The upper end of a servo's pinion shaft needs a plain bearing in the aluminium top case. Seen from the ceiling of the gear room, the case has a 4.0 mm hole 2.7 mm deep; the hardened journal is 2.46 mm across and reaches 2.4 mm into it, and the pinion's shoulder rests 0.45 mm below the ceiling and should float by 0.15 mm. A ball bearing 13 mm across, on an axis 9.7 mm away, stands 0.4 mm out of the same ceiling. The shaft turns at up to 367 rpm in grease and pushes sideways with 240 N at stall; 5,000 servos a year take one each.

Phosphor bronze runs well on a hardened journal with only grease. At stall the pressure is 240 N / (2.46 x 2.1 mm) = 46 MPa, while the shaft hardly moves.

The bush is turned and reamed in one piece with a flange. The flange is 0.3 mm thick, which takes the 0.45 mm below the ceiling down to the 0.15 mm of float asked for. At 4.8 mm across it catches the pinion's shoulder and stays 0.8 mm clear of the ball bearing.

The body is 2.5 mm long and 4.03 mm across, so it presses into the 4.0 mm hole by 0.03 and ends short of its bottom. The 2.5 mm bore gives 0.04 mm of running play, of which pressing takes up to 0.02. Its 0.3 mm chamfer on the flange side guides the journal in, since the case goes on blind.

The part in build123d (millimetres):

```python
"""Upper bush, drawn upside down: z = 0 is the ceiling of the gear room, and the body, which goes up into the case, points to -Z."""

from typing import NamedTuple
from build123d import *

LEAD_IN, THIN_LEAD_IN = 0.3, 0.15  # chamfers on the bore's mouth and on the end that is pressed in


class Gear(NamedTuple):
    module: float
    teeth: int
    shift: float
    tip_d: float
    z0: float  # underside in the servo
    z1: float  # top in the servo

    @property
    def width(self):
        return round(self.z1 - self.z0, 3)

    @property
    def half_pitch(self):
        return 180 / self.teeth


FIRST_WHEEL = Gear(0.3, 49, -0.5, 15, 13.8, 14.7)
BUSH_FIT = 0.03
RECESS_Z = 13.5


class Bush(NamedTuple):
    bore: float
    outside: float
    length: float
    flange_d: float

    @property
    def seat_l(self):
        return self.length + 0.2

    @property
    def drill(self):
        """Diameter and depth of the hole before reaming."""
        return self.outside - 0.2, self.length + 0.7


UPPER_BUSH = Bush(2.5, 4, 2.5, 4.8)
BUSH_FLANGE_T = FIRST_WHEEL.z0 - RECESS_Z
UP = (Align.CENTER, Align.CENTER, Align.MIN)
DOWN = (Align.CENTER, Align.CENTER, Align.MAX)


def seat(d, depth, align, lead=LEAD_IN):
    """What a bore with a lead-in takes away; its mouth is at the origin, and it goes UP or DOWN from there."""
    radii = (d / 2 + lead, d / 2) if align == UP else (d / 2, d / 2 + lead)
    with BuildPart(mode=Mode.PRIVATE) as bore:
        Cylinder(d / 2, depth, align=align)
        Cone(*radii, lead, align=align)
    return bore.part


size = UPPER_BUSH

with BuildPart() as bush:
    Cylinder((size.outside + BUSH_FIT) / 2, size.length, align=DOWN)
    chamfer(bush.edges().sort_by(Axis.Z)[0], THIN_LEAD_IN)
    Cylinder(size.flange_d / 2, BUSH_FLANGE_T, align=UP)
    with Locations((0, 0, BUSH_FLANGE_T)):
        add(seat(size.bore, size.length + BUSH_FLANGE_T, DOWN), mode=Mode.SUBTRACT)

result = bush.part
```
